Four soft strips lie on the floor of our drone's case. Two carry the aircraft's skids, each a 12 mm tube 600 long, centred 322 mm either side of the middle. Two leg fittings on each tube, 19 across and 95 either side of its middle, reach 3.5 below it. The other two lie side by side under a propeller rack 740 long and 140 wide. One shape should serve all four.

Lengths are from the case's middle, with the front negative. Rivet tails stand up at ±375.5 along the case. Wheel housings begin 358.5 to each side. A rubber foot's M6 nut and bolt stand 11 high at 342 towards the front, 335 to each side.

The aircraft weighs 7.4 kg, its legs bear nine times its weight, and the case will be dropped off tailgates. There is room for 25 mm of height. 240 a year.

A drop should decide the thickness. Polyethylene foam of 45 kg/m³ gives about 100 kPa when squeezed by a quarter. At 20 mm thick that is 5 mm of travel, and a skid then bears on roughly 12 x 600 mm, or 720 N. Two skids hold some 1,440 N, near twenty times the aircraft's weight of 73 N. The leg fittings are then 8.5 mm deep, and add little.

A tailgate drop is still too much for it. Over 5 mm, 1,440 N takes up some 7 J at most, a fall of under 100 mm, while a fall of 700 mm brings 51 J. The legs also give way at nine times the weight, or 650 N, before the foam is squeezed that far. Foam needs a depth of about three times the fall, divided by the multiple of the weight that is allowed: 3 x 700 / 9, or 233 mm. Nothing that fits in 25 mm can do that, so the strip doesn't protect the aircraft in a tailgate drop, and the lead engineer has to choose. The case can grow by some 250 mm, for a stiff tray that carries all four strips, the rack and the blocks that keep the aircraft's arms folded, on 240 mm of soft foam that pushes back with no more than nine times the whole weight on it. Or it keeps its height, and a tailgate drop will break the legs. We advise the taller case, since such drops are expected. The strip is the same either way; on a tray, its hole for the foot's nut is merely spare.

The strip is 740 x 70. Its ends stop at ±370, clear of the rivet tails, and under a skid its outer edge lies at 357, just inside the wheel housing. Two strips together are 140 wide, as the rack needs.

A 20 mm hole, 342 from the middle and 13 off the centre line, clears the foot's nut. Turned over, the same strip fits the other side, so one shape serves all four places. It is routed from sheet, with 7 mm corner radii that a 12 mm cutter follows easily.

CAD program (FreeCAD, mm):

```python
"""Foam cushion. The origin is the middle of the strip's underside, 322 to one side of the case's middle; x runs to the back, y outward."""

import math
import FreeCAD as App
import Part
from FreeCAD import Vector

UNDERSIDE = -38
LEG_D = 15
LEG_RUN = [(84, 27, 75), (30, 35, 320), (30, 18, 75)]  # from the middle outward: straight, bend angle, bend radius, which is 5 diameters or more
SKID_Z = -354
FOOT_AT = (-342, 335)
FOAM = (740, 70)
CUSHION_T = 20
FOAM_CORNER = 7
NUT_ROOM = 20
LEG_TOP, LEG_SLOPE = UNDERSIDE - LEG_D / 2, sum(bend for _, bend, _ in LEG_RUN)


def leg_knots():
    """Ends of the straights and bends of half a leg bow, as (y, z)."""
    y, z, slope, knots = 0, LEG_TOP, 0, []
    for straight, bend, radius in LEG_RUN:
        y, z = y + straight * math.cos(slope), z - straight * math.sin(slope)
        start, after = (y, z), slope + math.radians(bend)
        y, z, slope = y + radius * (math.sin(after) - math.sin(slope)), z - radius * (math.cos(slope) - math.cos(after)), after
        knots.append((start, (y, z), radius))
    return knots


LEG_KNEE = leg_knots()[-1][1]
LEG_SHIN = (LEG_KNEE[1] - SKID_Z) / math.sin(math.radians(LEG_SLOPE))
SKID_Y = LEG_KNEE[0] + LEG_SHIN * math.cos(math.radians(LEG_SLOPE))
TRACK = round(SKID_Y)

cushion = Part.makeBox(FOAM[0], FOAM[1], CUSHION_T, Vector(-FOAM[0] / 2, -FOAM[1] / 2, 0))
cushion = cushion.makeFillet(FOAM_CORNER, [e for e in cushion.Edges if e.BoundBox.ZLength > CUSHION_T / 2])
nut_room = Part.makeCylinder(NUT_ROOM / 2, CUSHION_T + 2, Vector(FOOT_AT[0], FOOT_AT[1] - TRACK, -1))  # clear of a foot's nut
cushion = cushion.cut(nut_room)

result = cushion
Part.show(result)
```
